- Two of these, face to face, clamp five cables just ahead of their terminals, so that a tug does not reach the lugs. About 600 N of squeeze on each cable is assumed.
- Positions along the row, from the first cable: load cables L1, L2, L3 and N at 0, 45, 90 and 135 mm, earth at 180 mm.
- Load cables are 22 to 28 mm across, the earth cable 15 to 19 mm. The phases carry 289 A.
- Three M8 studs, 80 mm long, rise from a steel seat at 22.5, 112.5 and 157.5 mm. Nut and washer take 8.8 mm.
- Users take the upper one off at every hook-up, outdoors, wet, at -20 to 50 °C. It comes out through a door frame whose opening reaches from -22 to 198 mm along the row.
- 400 a year.

A steel clamp would close a magnetic loop through seat and studs round L2 and L3 alone, whose currents do not cancel. PA6 avoids that and does not rust. At 400 a year a mould is not worth its cost, so each half is routed from 25 mm cast plate, 169 x 30 mm in outline, with a 9 mm hole and a slot for the studs.

**Grooves.** The load grooves have a radius of 14 mm to suit the largest cable, but are only 10 mm deep. A pair makes 20 mm, so even a 22 mm cable is squeezed. Earth grooves in the same halves would make 14 mm, but thick load cables would defeat them: at 28 mm they can hold the halves 8 mm apart, which leaves 14 + 8 = 22 mm, and any earth cable would be loose. Chamfers of 2 mm at the mouths spare the sheaths.

**Earth cable.** A tug could thus reach the earth lug, so the earth has a clamp of its own. The load halves reach from -17 to 152 mm and hold on the studs at 22.5 and 112.5 mm. A separate pair, 42 x 30 mm from the same plate, with a groove of 9.5 mm radius, 7 mm deep and chamfered alike, in its middle, sits on two M6 studs, 80 mm long, at 160 and 190 mm, in 7 mm holes, under washers 12 mm across. The seat's designer is asked for these two in place of the M8 stud at 157.5 mm. The groove lies at 175 mm, and the earth cable bends 5 mm aside to it: round 180 mm, the outer nut and the pair's end would be caught behind the door frame. At 175 mm the pair ends at 175 + 21 = 196 mm and comes out through the opening. Its halves are a second part, still to be modelled from these sizes; without them the earth cable is not clamped.

**Height.** 30 + 30 + 8 + 8.8 = 76.8 mm fits the 80 mm studs. The earth pair opens by 19 - 14 = 5 mm at most and stands lower.

**Swelling.** PA6 grows by about 0.7% in damp air and up to 2% when soaked. Over the 90 mm between the studs of the load halves that is 0.6 to 1.8 mm, and 0.2 mm more in the heat, but 9 mm holes allow only 1 mm: with two of them, the upper half would jam on its studs. The hole at 22.5 mm is therefore a slot of 9 x 13 mm along the row, in both halves; that allows 3 mm. The slot goes towards L1, so that the halves grow away from the earth pair. Their end there grows by up to 2.9 mm, from -17 to -19.9 mm, and still clears the door frame; from -20 mm it would reach -22.9 mm and be caught. The earth pair's studs are only 30 mm apart: that grows by 0.7 mm at most, and its 7 mm holes allow 1 mm.

**Strength.** Between the studs 90 mm apart, 600 N x 22.5 mm = 13.5 N m acts on 20 mm of nylon under a groove: about 8 MPa. At each stud, the cable outside it puts the same moment on 16 x 30 mm: about 6 MPa.

The model, in FreeCAD, is one half of the load pair:

```python
"""Cable cleat for the four load cables. One half, with the parting face at y = 0. x = 0 is the middle of the door frame's opening; the first cable, L1, lies at x = -88. Its grooves are less than half round, so that the nuts squeeze the cables."""

import FreeCAD as App
import Part
from FreeCAD import Vector

CLEARANCE = {3: 3.2, 4: 4.5, 5: 5.5, 6: 7, 8: 9, 10: 10.5, 12: 13.5, 16: 17, 22: 22.5}
BAY_Y = 472  # middle of the door frame's opening, on the scale that also places cables and studs
STUD_Y = {"L1": 560, "L2": 515, "L3": 470, "N": 425}
CLEAT_L, CLEAT_H, CLEAT_T, CLEAT_CHAMFER = 169, 30, 25, 2
CLEAT_MIDDLE = BAY_Y - (STUD_Y["L1"] + STUD_Y["N"]) / 2
LOAD_GROOVE = (14, 10)  # radius, depth: for cables of 22 to 28
HOLE_STUD_Y, SLOT_STUD_Y, SLOT_L = 447.5, 537.5, 13  # the two M8 studs; the slot lets the nylon swell
CLEAT_GROOVES = [(BAY_Y - y, *LOAD_GROOVE) for y in STUD_Y.values()]


def turned(*profile):
    """A solid of revolution about z, from points (radius, z)."""
    points = [Vector(r, 0, z) for r, z in profile]
    face = Part.Face(Part.makePolygon(points + points[:1]))
    return face.revolve(Vector(0, 0, 0), Vector(0, 0, 1), 360)


def slot(u, across, length):
    """What a slot along x takes out, through the whole height."""
    r, reach = across / 2, (length - across) / 2
    a, b, c, d = [Vector(u + x, -1, z) for x, z in ((-reach, r), (reach, r), (reach, -r), (-reach, -r))]
    left, right = [Vector(u + side * length / 2, -1, 0) for side in (-1, 1)]
    outline = Part.Wire([Part.makeLine(a, b), Part.Arc(b, right, c).toShape(), Part.makeLine(c, d), Part.Arc(d, left, a).toShape()])
    return Part.Face(outline).extrude(Vector(0, CLEAT_H + 2, 0))


half = CLEAT_T / 2
piece = Part.makeBox(CLEAT_L, CLEAT_H, CLEAT_T, Vector(CLEAT_MIDDLE - CLEAT_L / 2, 0, -half))
for u, radius, depth in CLEAT_GROOVES:
    mouth, land = radius + CLEAT_CHAMFER, half - CLEAT_CHAMFER
    groove = turned((0, -half), (mouth, -half), (radius, -land), (radius, land), (mouth, half), (0, half))
    piece = piece.cut(groove.translated(Vector(u, depth - radius, 0)))
piece = piece.cut(Part.makeCylinder(CLEARANCE[8] / 2, CLEAT_H + 2, Vector(BAY_Y - HOLE_STUD_Y, -1, 0), Vector(0, 1, 0)))
piece = piece.cut(slot(BAY_Y - SLOT_STUD_Y, CLEARANCE[8], SLOT_L))

result = piece
Part.show(result)
```
